This rear wall closes a vacuum chamber of 305 × 280 mm inside, whose shell is 2.5 thick with outer corners of R38.5. Outside air presses on it with 0.101 × 305 × 280 = 8.6 kN at up to 250 °C, and its stress should stay under half of the proof stress; three upright ribs, 3 thick, stand on its outside, one in the middle and one 85 to each side, with heaters 72 wide between them. From the chamber's centre, towards the oven's left and up, three tube stubs with spigots of 16 enter at 119 and −84.5, −24.5 and 125.5, a fourth for a probe at 138.5/5.5, and a sensor pocket of 8 at 148.5/−54.5; the inner face meets water and alcohol vapour and is wiped clean, and 2,000 are made a year.

Air load on hot metal decides the thickness. Between ribs 85 apart, 82 are clear, and a plate 2.5 thick bears 0.101 × 82² / (2 × 2.5²) = 54 MPa. The proof stress of 304 stainless at 250 °C is about 118 MPa, so that is just under half; at 2 thick it would be 85. The same steel stands the vapours, with the inside polished and the whole passivated after welding.

The plate is laser-cut to 310 × 285 with corners of R38.5, the shell's outside. So it lies on the shell's end, the air presses it home, and the weld round the edge mainly has to seal.

All five holes lie in the bay left of the ribs, clear of the heaters. That bay is only 66 wide, and the plate bears about 35 MPa there, away from the holes, whose rims the stubs stiffen. Holes of 16.2 and 8.2 leave 0.1 round the spigots and the pocket, a close fit for a vacuum-tight TIG weld.

The part in build123d (millimetres):

```python
"""Vessel back."""

from build123d import *

HEIGHT = 450
FOOT_H = 33
MID_Z = FOOT_H + HEIGHT / 2
CHAMBER_X = 369
CHAMBER_W = 305
CHAMBER_H = 280
CHAMBER_R = 36
WALL = 2.5
POCKET_D = 8
SHELF_H = 14
SHELVES = 8
SHELF_PITCH = 30
SHELF_TOP_Z = 375.5
SHELF_Z = [SHELF_TOP_Z - k * SHELF_PITCH for k in range(SHELVES)]
OVER_SHELF = [z + (SHELF_PITCH - SHELF_H) / 2 for z in SHELF_Z]  # the middle of the gap over each shelf
STUB_SPIGOT = 16
STUB_X = 250
PROBE_OUT = 14
PROBE_AT = (CHAMBER_X - CHAMBER_W / 2 + PROBE_OUT, OVER_SHELF[4])
POCKET_AT = (CHAMBER_X - CHAMBER_W / 2 + POCKET_D / 2, OVER_SHELF[6])  # in the chamber, on the probe's wall
STUBS = [*[(STUB_X, OVER_SHELF[k]) for k in (5, 7, 0)], PROBE_AT]  # pump, vent, gauge, probe: no shelf covers them


def chamber_outline(out=0):
    """The chamber's section, grown by out all round."""
    with BuildSketch() as outline:
        RectangleRounded(CHAMBER_W + 2 * out, CHAMBER_H + 2 * out, CHAMBER_R + out)
    return outline.sketch


with BuildPart() as back:
    extrude(chamber_outline(WALL), amount=WALL)
    with Locations(*[(CHAMBER_X - x, z - MID_Z) for x, z in STUBS]):
        Hole(STUB_SPIGOT / 2 + 0.1)
    with Locations((CHAMBER_X - POCKET_AT[0], POCKET_AT[1] - MID_Z)):
        Hole(POCKET_D / 2 + 0.1)

result = back.part
```
